A toy dog needs a tail that a child can push on and set to any droop. It goes on a hexagon peg, 4.08 mm over corners and 4 mm long, which points left from the side of the dog's rear block, 25.5 mm above the floor. From the peg's axis the hip's rear face is 6 mm ahead and the block ends 3.5 mm behind. The left hind leg's inner face is 8.7 mm out from the face that carries the peg. The tail bears nothing but its own weight and a child's fingers, and should stick out clearly behind the block. The toy is sold 100,000 times a year.

A plain round hole of 4 mm answers the main wish. The peg's corners bite into it and hold the tail at whatever angle it is pushed on, which a hexagon hole would limit to steps of 60°.

The tail is 4 mm thick, the length of the peg, and so stays well inside the hind leg. Its hub has a radius of 3.2 mm, which clears the hip by 2.8 mm at every angle. From the hole it reaches back 19.5 mm, 16 mm past the block, and ends in a 5 mm fork with rounded prongs.

I mould it in ABS with a flat parting through the middle. A pocket 2.5 mm deep between hub and fork leaves walls of 1.5 mm, so the piece cools quickly and doesn't sink.

The part in CadQuery (millimetres):

```python
"""Tail, drawn flat: the origin is on the peg's axis, X runs to the fork and Z points left, along the peg. The pocketed face, z = 0, faces the block."""

import cadquery as cq

pitch, hole_d = 7, 4
half = pitch / 2                    # from the hole's axis to the pocket; the hub's radius is 0.3 less
wall, lead, taper = 1.5, 0.3, 1

tail_length = 19.5
tail_t = 4


def plate(profile):
    """A plate with draft both ways from its middle."""
    return profile.extrude(tail_t / 2, both=True, taper=taper)


def bore(low, high, diameter=hole_d):
    """A through hole with a lead-in at both mouths."""
    r = diameter / 2
    return (
        cq.Workplane("XZ")
        .polyline([(0, low), (r + lead, low), (r, low + lead), (r, high - lead), (r + lead, high), (0, high)])
        .close()
        .revolve(360, (0, 0, 0), (0, 1, 0))
    )


side, prong, crotch = half - 0.3, 0.9, tail_length - 5
middle = cq.Workplane("XY", origin=(0, 0, tail_t / 2))

hub = plate(
    middle.moveTo(0, -side)
    .lineTo(crotch, -side)
    .lineTo(crotch, side)
    .lineTo(0, side)
    .threePointArc((-side, 0), (0, -side))
    .close()
)

# One prong of the fork, rooted in the hub's end wall
tine = plate(
    middle.moveTo(crotch - wall, -side)
    .lineTo(tail_length - prong, -side)
    .threePointArc((tail_length, prong - side), (tail_length - prong, 2 * prong - side))
    .lineTo(crotch - wall, 2 * prong - side)
    .close()
)

pocket = (
    cq.Workplane("XY", origin=((half + crotch - wall) / 2, 0, 0))
    .placeSketch(cq.Sketch().rect(crotch - wall - half, 2 * (side - wall)).vertices().fillet(0.5))
    .extrude(tail_t - wall, taper=taper)
)

result = (
    hub.union(tine)
    .union(tine.mirror("XZ"))
    .cut(pocket)
    .cut(bore(0, tail_t))
)
```
